We need the base that ties one robot finger and its linear actuator to the palm. Datum: the finger's pin, 2.5 mm, running across. Positions are x toward the back of the hand and z toward the wrist.

- Finger: its cheeks stand 10 mm apart and hold the pin tight. It bends 80 degrees toward the palm.
- Curling link: 2.5 mm thick, on a second 2.5 mm pin at x 4.6, z −3.9.
- Actuator: ears 10 mm apart, on a 2.5 mm pin at x −9.5, z 56.5. Its case is 11 mm thick and 16 mm wide, lies between z 12.5 and 53, and must swing slightly. Its 4 mm rod ends in a 4.8 mm eye on a pin in the finger, 10.5 mm from the finger's pin: at x −8, z −6.8 with the finger straight, and at x −8, z 6.8 fully bent.
- Palm plate: 3 mm thick, front face at x 1, ending at z 14.5 toward the finger, with 2.4 mm holes on the centre line at z 22 and 56.

The next finger is 19 mm away. The actuator pulls or pushes with up to 220 N. Dry rooms; 80 pieces a year.

The actuator's force runs in a loop from its tail pin to the finger's pin. One piece therefore carries both pins, and the palm plate only holds it in place.

It is milled from 7075. A strip 9.4 mm wide and 3 mm thick joins the two ends and leaves 2 mm to the actuator's case. With the finger fully bent, the case's front end swings 1.3 mm nearer, so 0.7 mm remains. At the front M2 thread the force passes up to 9.6 mm beside the strip's middle. That gives 220 × 9.6 / 11.1 mm³ + 10 = about 200 MPa, even without help from the plate. 7075 yields near 500.

Both ends are 9.4 mm wide, so they have 0.3 mm on each side between the cheeks and ears. A 3.2 mm slot at the front takes the link. The finger's hole is reamed 0.03 mm over its pin, to turn; the holes for link pin and tail pin are 0.02 mm under, to grip.

Two M2 threads face the plate. The rear one runs on into the tail lug, where there is more metal.

The part in build123d (millimetres):

```python
"""Knuckle. The base of one finger and of its actuator."""

import math
from types import SimpleNamespace
from build123d import *

PITCH = {2: 0.4, 2.5: 0.45, 3: 0.5, 4: 0.7, 5: 0.8, 6: 1, 8: 1.25}
GRIP = 0.02  # interference of a press fit
TONGUE_W = 9.4
LINK_GAP = 3.2
PIN_D = 2.5
LINK_ARM = 6
LINK_ANGLE = 40
ACTUATOR = SimpleNamespace(x=-9.5, z=56.5, ear=6, tail=3.5, length=40.5, t=11, w=16, rod=4, eye=4.8)  # x, z: its tail pin, from the knuckle
PLATE_X = -2
KNUCKLE_SCREWS = (22, 56)
KNUCKLE_T = 3
DOWN = (Align.CENTER, Align.CENTER, Align.MAX)
HERE = Location()
TAPPED, REAMED = [], []  # (mouth, diameter, depth) of the threads and reamed holes drawn so far; a record only, the shape doesn't use it


def frame(origin, z, x):
    return Plane(origin, x_dir=x, z_dir=z).location


def outline(corners):
    """A face from corners (u, v) or (u, v, radius)."""
    face = Face(Wire.make_polygon([(c[0], c[1], 0) for c in corners]))
    for u, v, radius in (c for c in corners if len(c) > 2):
        face = face.fillet_2d(radius, [face.vertices().sort_by_distance((u, v, 0))[0]])
    return face if face.normal_at().Z > 0 else -face


def drilled(mouths, d, depth):
    """Holes that run along -z of each mouth."""
    with Locations(*mouths):
        Cylinder(d / 2, depth, align=DOWN, mode=Mode.SUBTRACT)


def tapped(mouths, size, depth, through=False):
    """Threads at their major diameter; a blind one is drilled three pitches deeper."""
    TAPPED.extend((mouth, size, depth) for mouth in mouths)
    drilled(mouths, size, depth)
    if not through:
        drilled(mouths, round(size - PITCH[size], 2), depth + 3 * PITCH[size])


def reamed(mouths, d, depth):
    REAMED.extend((mouth, d, depth) for mouth in mouths)
    drilled(mouths, d, depth)


def sideways(x, z=0):
    return frame((x, 0, z), (1, 0, 0), (0, 1, 0))


LINK_ROOT = (LINK_ARM * math.cos(math.radians(LINK_ANGLE)), -LINK_ARM * math.sin(math.radians(LINK_ANGLE)))  # x, z from the knuckle


def across(x, z, y):
    """The mouth of a pin's hole."""
    return frame((x, y, z), (0, 1, 0), (1, 0, 0))


def tongue(on, corners):
    add(on * extrude(Plane.XZ * outline(corners), amount=TONGUE_W / 2, both=True, mode=Mode.PRIVATE))


def tail_lug(on):
    """The actuator swings on a pin in this lug, so that its rod is only pulled and pushed."""
    r = ACTUATOR.ear / 2
    tip, front, rear = ACTUATOR.x - r, ACTUATOR.z - r, ACTUATOR.z + r
    tongue(on, [(PLATE_X + 1, front - 3), (PLATE_X, front - 3), (PLATE_X, front, 2.1), (tip, front, r - 0.2), (tip, rear, r - 0.2), (PLATE_X + 1, rear)])
    reamed([on * across(ACTUATOR.x, ACTUATOR.z, TONGUE_W / 2)], PIN_D - GRIP, TONGUE_W)


def knuckle(on, end, thick):
    """Two lugs for the finger's pin and the link's pin, with the link between them, on a strip that runs back to z = end."""
    back = PLATE_X + thick
    tongue(on, [(PLATE_X, end), (PLATE_X, 7, 4.5), (-4, 2, 3), (-4, -8, 2.8), (4.5, -8, 2.8), (8.5, -4, 2.8), (5, 8, 4), (back, 12, 4.5), (back, end)])
    with Locations(on * Pos(0, 0, -4)):
        Box(30, LINK_GAP, 12, mode=Mode.SUBTRACT)
    reamed([on * across(0, 0, TONGUE_W / 2)], PIN_D + 0.03, TONGUE_W)
    reamed([on * across(*LINK_ROOT, TONGUE_W / 2)], PIN_D - GRIP, TONGUE_W)


def knuckle_screws(on):
    return [on * sideways(PLATE_X + KNUCKLE_T, z) for z in KNUCKLE_SCREWS]


with BuildPart() as part:
    knuckle(HERE, ACTUATOR.z + ACTUATOR.ear / 2, KNUCKLE_T)
    tail_lug(HERE)
    front, rear = knuckle_screws(HERE)
    tapped([front], 2, KNUCKLE_T, through=True)
    tapped([rear], 2, KNUCKLE_T + 1)

result = part.part
```
